- The hub carries the three bristle tufts of a robot vacuum's side brush, which sweeps dirt out of corners at 140 rpm and runs against walls and chair legs all day.
- Datum: the spindle's axis, floor at z 0.
- Spindle from above: 7.86 mm in diameter, tapering to 7.66 mm at z 18, then 7.56 mm with two flats 5.6 mm apart, which taper by 0.6° a side to 7.41 mm and 5.45 mm at its end at z 11. Its gate leaves a vestige of up to 0.5 mm on that end, 2.5 mm from the axis and midway between the flats. A 2.9 mm screw with a 5.5 mm head enters it from below.
- A soft plug, 9 mm in diameter, hides the screw.
- Tufts: 52 mm long, roots 2.6 mm wide. Their tips sweep R84 at floor level.
- The cover above is hollowed to z 17 near the axis, and falls to z 11 at R43. It has a 17 mm hole round the spindle, in which the gear case's 16 mm boss ends at z 18.2.
- Jam torque: 0.3 N·m.
- 200,000 a year.

Walls and chair legs hit the arms all day, so they should fold instead of break. I mould hub and arms in one piece from TPU, directly round the three tufts. That holds each root over 7 mm without glue.

The tufts are 52 mm long and must reach R84, so their roots start at R32 and the arms end at R39. Each arm is 5 mm wide and slopes down toward its tip, which lays the bristles on the floor.

In the middle, a socket with 0.1 mm of play takes the spindle's flats and the torque. The screw clamps a 2 mm floor and only keeps the hub on. Its recess is 8.6 mm wide at the mouth, so the 9 mm plug holds by squeeze.

A round skirt of 28 mm rises to z 16.6, which leaves 0.4 mm under the cover and little room for hair to reach the spindle.

CAD program (OpenSCAD, mm):

```openscad
// Brush hub. Of polyurethane rubber: its arms fold against a wall.

$fn = 96;
eps = 0.01;

DRAFT = 0.6;
SHELF = 25;  // z from which the spindle's heights are counted
CLEAR = 3.3;

SPINDLE_D = 7.86;
SPINDLE_FLATS = 5.6;
SPINDLE_END = -14;
BUSH_END = -5.8;
HUB_END = BUSH_END - 1.4;
SPINDLE_GATE_R = 2.5;
GATE_ROOM = 0.5;
BRUSH_ARM_R = 39;
BRUSH_HUB_D = 28;

BRUSH_SEAT = SHELF + SPINDLE_END;

radius = BRUSH_HUB_D / 2;
nose = 6.2;
rim = 16.6;

// Points of an arc of radius r that rounds corner b between a and c
function rounded(a, b, c, r, steps = 12) =
    let (
        u = (a - b) / norm(a - b),
        v = (c - b) / norm(c - b),
        half = acos(u * v) / 2,
        centre = b + (u + v) / norm(u + v) * r / sin(half),
        from = b + u * r / tan(half) - centre,
        to = b + v * r / tan(half) - centre,
        first = atan2(from[1], from[0]),
        turn = (atan2(to[1], to[0]) - first + 540) % 360 - 180
    )
    [for (k = [0:steps]) centre + r * [cos(first + turn * k / steps), sin(first + turn * k / steps)]];

// The spindle's end, with the two flats that drive the hub; it narrows downwards
module spindle_end(bottom, top, play = 0) {
    height = top - bottom;
    narrowing = height * tan(DRAFT);
    r = (SPINDLE_D - 0.3 + play) / 2;
    flats = SPINDLE_FLATS + play;
    translate([0, 0, bottom])
        intersection() {
            cylinder(h = height, r1 = r - narrowing, r2 = r);
            linear_extrude(height, scale = [flats / (flats - 2 * narrowing), 1])
                square([flats - 2 * narrowing, 2 * SPINDLE_D], center = true);
        }
}

// Clears the gate's vestige on the spindle's end, whichever way round the flats go in
module spindle_gate_room() {
    hull()
        for (y = [-SPINDLE_GATE_R, SPINDLE_GATE_R])
            translate([0, y]) circle(d = 2);
}

// Room for the nylon bristles along +x, rooted in the end of an arm
module tuft_root() {
    root = BRUSH_ARM_R - 7;
    rotate([90, 0, 0])
        linear_extrude(2.6, center = true)
            polygon([
                [root, 5.7], [BRUSH_ARM_R, 4.8], [BRUSH_ARM_R + eps, 4.8],
                [BRUSH_ARM_R + eps, 6], [BRUSH_ARM_R, 6], [root, 6.9]
            ]);
}

module arm() {
    rotate([90, 0, 0])
        linear_extrude(5, center = true)
            polygon([[10, 7.5], [BRUSH_ARM_R, 3.8], [BRUSH_ARM_R, 7], [12.8, 10.4], [10, 8.4]]);
}

module cup() {
    rotate_extrude()
        polygon(concat(
            [[radius - 0.1, rim], [radius, 10]],
            rounded([radius, 10], [radius - 0.7, 8], [5.8, nose], 2.5),
            [
                [5.8, nose], [4.3, nose], [4.25, BRUSH_SEAT - 2], [0, BRUSH_SEAT - 2],
                [0, BRUSH_SEAT], [5.9, BRUSH_SEAT], [6, 8.4]
            ],
            rounded([6, 8.4], [radius - 2.1, 10], [radius - 1.9, rim], 1.5),
            [[radius - 1.9, rim]]
        ));
}

// The socket's wall, rooted in the seat
module socket() {
    r = 11.4 / 2;
    top = SHELF + HUB_END;
    rotate_extrude()
        polygon([
            [0, BRUSH_SEAT - 1], [r, BRUSH_SEAT - 1], [r, BRUSH_SEAT],
            [r - (top - BRUSH_SEAT) * tan(DRAFT), top], [0, top]
        ]);
}

difference() {
    union() {
        cup();
        for (k = [0:2]) rotate(120 * k) arm();
        socket();
    }
    spindle_end(BRUSH_SEAT, SHELF + HUB_END + 0.2, 0.1);
    translate([0, 0, BRUSH_SEAT - GATE_ROOM])
        linear_extrude(GATE_ROOM + eps) spindle_gate_room();
    cylinder(h = BRUSH_SEAT + eps, d = CLEAR);
    for (k = [0:2]) rotate(120 * k) tuft_root();
}
```
